When a trolley hits our robot's nose, or a foot rests on it, the lamp tray behind the nose wants to fold backward. Two struts pass that push into the chassis. One piece should serve both sides: 200 a year.

Zero is the chassis wall, on the strut's centre line. The tray's wall is parallel to it, 150 mm in front. The chassis has M5 threads 15 mm outboard of the line, 9.5 mm above and below its middle. The tray has one 5.5 mm hole 15 mm inboard, 9.5 mm above the middle, and its screw can only go in from the front. A castor swivels 75 mm outboard of the line, 78 mm in front of the chassis wall, and sweeps a 65 mm radius. You have about 45 mm of height, but the tray's wall is flat only for the middle 39 mm of it. Worst load: 1,000 N of push on one strut, from a hit at the nose's corner, all at its lower edge. Dusty, sometimes damp.

The load is a short push between two parallel walls, so a flat web with a flange at each end is enough: S235 sheet, 3.04 mm thick, laser cut, bent twice and powder coated.

The web is 37 mm high. 1,000 N at its lower edge gives 9 MPa of compression and 27 MPa of bending. The bends' outer radii also keep the walls' push 4.6 mm off the web's centre, inboard at the front and outboard at the rear. Spread over the height, that would add 80 MPa of sideways bending (1,000 × 4.56 / 57). But the push enters at the lower edge, where the web carries four times its mean (36 against 9 MPa), so the sideways bending there is nearer 320 MPa, and S235 yields at 235. The strut still holds: its lowest 9 mm alone can take the 4,560 N·mm before they fold (235 × 9 × 3.04² / 4 = 4,890). But the worst hit can leave the lower ends of the bends slightly bent, so look at them after one. The web would buckle sideways only near 8 kN (π² × 205,000 × 87 / 147²). Lying on the centre line, it also clears the castor's sweep by about 8 mm.

The flanges point opposite ways, 26 mm each, to meet the chassis threads outboard and the tray's hole inboard. The rear one has two 5.5 mm clearance holes. The front one has two holes for clinched M5 nuts, because nobody can hold a nut behind it. Only the upper is used. Both pairs sit symmetrically about the middle, so the strut turned over fits the other side.

The part in build123d (millimetres):

```python
"""Nose strut. It takes a knock or a step on the nose from the lamp tray to the chassis wall, at y = 0. Turned over, it is the other side's."""

from build123d import *

SIDES = (1, -1)  # above the middle, then below it
HEAVY = 3.04
CLEAR = {3: 3.4, 4: 4.5, 5: 5.5, 6: 6.6, 8: 9}  # clearance holes
NUT_HOLE = {3: 4.2, 4: 5.4, 5: 6.4}
WELL_HALF_L = 118
CHASSIS_Y = 262
UV_TRAY_WALL = -CHASSIS_Y - 6
STRUT_H = 37
STRUT_FLANGE = 26
STRUT_HOLE_X = 15
STRUT_HOLE_Z = 9.5


def folded(points, thickness, *radii):
    """Section of a bent strip: points run along one face, and the material lies to their left. radii: one for all bends, or one for each."""
    radii, points = (radii or (thickness,)) * len(points), [Vector(p) for p in points]
    ways = [(b - a).normalized() for a, b in zip(points, points[1:])]
    lefts = [Vector(-way.Y, way.X) for way in ways]
    mitres = [lefts[0], *((a + b) / (1 + a.dot(b)) for a, b in zip(lefts, lefts[1:])), lefts[-1]]
    others = [p + mitre * thickness for p, mitre in zip(points, mitres)]
    with BuildSketch() as section:
        Polygon(*reversed(others), *points, align=None)
        for k, radius in zip(range(1, len(ways)), radii):
            inside, outside = (others[k], points[k]) if ways[k - 1].cross(ways[k]).Z > 0 else (points[k], others[k])
            fillet(section.vertices().sort_by_distance(inside)[0], radius)
            fillet(section.vertices().sort_by_distance(outside)[0], radius + thickness)
    return section.sketch


def holes(diameter, points, depth=60, plane=Plane.XY):
    """Holes at points of a plane, reaching depth to both sides of it."""
    return [Solid.make_cylinder(diameter / 2, 2 * depth, Plane(plane.from_local_coords((*p, -depth)), z_dir=plane.z_dir)) for p in points]


front, web = UV_TRAY_WALL + WELL_HALF_L + HEAVY, HEAVY / 2
with BuildPart() as strut:
    with BuildSketch():
        add(folded([(STRUT_FLANGE, 0), (-web, 0), (-web, front), (-STRUT_FLANGE, front)], HEAVY))
    extrude(amount=STRUT_H / 2, both=True)
    add(holes(CLEAR[5], [(STRUT_HOLE_X, s * STRUT_HOLE_Z) for s in SIDES], 5, Plane.XZ), mode=Mode.SUBTRACT)
    add(holes(NUT_HOLE[5], [(-STRUT_HOLE_X, s * STRUT_HOLE_Z) for s in SIDES], 5, Plane.XZ.offset(-front)), mode=Mode.SUBTRACT)

result = strut.part
```
